- Closes a toy quadcopter's battery pack and hangs it, about 9 g, under the frame. The pack goes up, then 6 forward; a child does this by hand.
- Datum: seam with the case, under the rotor centre; x forward, y left, z up; mm.
- Case: x −25.8 to 11, 17.8 wide, corner radius 2, walls 1.05, closed for good. A socket 5 wide, its top at z 0, passes through the front wall; its collar just inside is 6.6 wide.
- Frame lips: tops at z 0, from |y| 9.15 outward, 3.5 long, centred at x −8 and 5.5. Side walls at |y| 10.3; ceiling z 1.2.
- Frame latch, left side: hook tip y 9.4, front face x −23.65, leaning 8°.
- Slot in the ceiling: 18 × 1.9, centred at (−8,5.5), clear up to z 2.6. The ceiling's other windows are at most 9 long in x. The pack must not fit reversed.
- Falls of 1 m. 100,000 a year.

The gap between lips and ceiling is 1.2 mm, so the lid is 0.95 mm thick and slides with 0.25 mm of play. Four tabs, 3.5 mm long, stand out 1.2 mm from the sides and rest on the lips. Chamfered top edges help them find the way in.

On the left a small catch has a ramp in front, which pushes the latch aside as the pack moves forward. Its rear face leans 8° like the hook, so pulling on the pack tightens the hold.

A rib 11 mm long and 1.1 mm high runs in the frame's slot. It is off centre and longer than the ceiling's other windows, so a reversed pack meets the ceiling and can't rise to the lips.

I mould it in ABS, which bonds well with solvent cement. A rim 0.5 mm deep centres it in the case and is cut away round the socket.

The part in build123d (millimetres):

```python
"""Battery lid. The origin lies 12.2 below the brief's datum, so the seam is at z 12.2; the tray is the frame's ceiling over the pack."""

from math import radians, tan
from build123d import *

WALL = 1
DRAFT = 1
TRAY_UNDER = 13.4
PACK_WALL = 1.05
LID_T = 0.95
PACK_X = (-25.8, 11)
PACK_W = 17.8
PACK_R = 2
PACK_PLAY = 0.25  # over the pack and on each side of it
LID_CHAMFER = 0.4
PACK_TOP = TRAY_UNDER - PACK_PLAY
PACK_SEAM = PACK_TOP - LID_T
PACK_SOCKET = (7.9, 5, 2.6)  # it stands on the cell's protection board, with its tails soldered through it
TABS_X = (-8, 5.5)
TAB = (3.5, 1.2)
PACK_KEY_AT = (-5, 5.5)  # an off-centre rib on the lid runs in a slot of the tray; turned round, the pack can't rise to the lips
PACK_KEY = (11, 0.9, 1.1)
CATCH_X = -23.5  # the rear face of the lid's catch
CATCH_L = 2
LATCH_RAKE = 8  # degrees
LID_EDGE = PACK_W / 2 + TAB[1]


def slope(degrees):
    return tan(radians(degrees))


def level(z):
    return Plane.XY.offset(z)


def pack_plan(inset=0):
    with BuildSketch() as plan:
        with Locations((sum(PACK_X) / 2, 0)):
            RectangleRounded(PACK_X[1] - PACK_X[0] - 2 * inset, PACK_W - 2 * inset, PACK_R - inset)
    return plan.sketch


side = PACK_W / 2
with BuildPart() as lid:
    with BuildSketch(level(PACK_SEAM)):
        add(pack_plan())
        with Locations(*[(x, 0) for x in TABS_X]):
            Rectangle(TAB[0], 2 * LID_EDGE)
    extrude(amount=LID_T)
    chamfer(lid.faces().sort_by(Axis.Z)[-1].edges(), LID_CHAMFER)
    with BuildSketch(level(PACK_SEAM)):  # catch for the latch: a ramp in front, raked behind
        root = CATCH_X + TAB[1] * slope(LATCH_RAKE)
        Polygon((root, side - WALL), (CATCH_X + CATCH_L, side - WALL), (CATCH_X + CATCH_L, side), (CATCH_X + CATCH_L / 4, LID_EDGE), (CATCH_X, LID_EDGE), (root, side), align=None)
    extrude(amount=LID_T)
    with BuildSketch(level(PACK_TOP)):  # key
        with Locations(PACK_KEY_AT):
            SlotOverall(*PACK_KEY[:2])
    extrude(amount=PACK_KEY[2], taper=5 * DRAFT)
    with BuildSketch(level(PACK_SEAM)):  # rim that locates it in the case
        add(pack_plan(PACK_WALL + 0.05))
        with Locations((sum(PACK_X) / 2, 0)):
            Rectangle(PACK_X[1] - PACK_X[0] - 4 * PACK_WALL, PACK_W - 4 * PACK_WALL, mode=Mode.SUBTRACT)
        with Locations((PACK_X[1], 0)):
            Rectangle(PACK_SOCKET[0], PACK_SOCKET[1] + 2 * WALL, mode=Mode.SUBTRACT)
    extrude(amount=-0.5)

result = lid.part
```
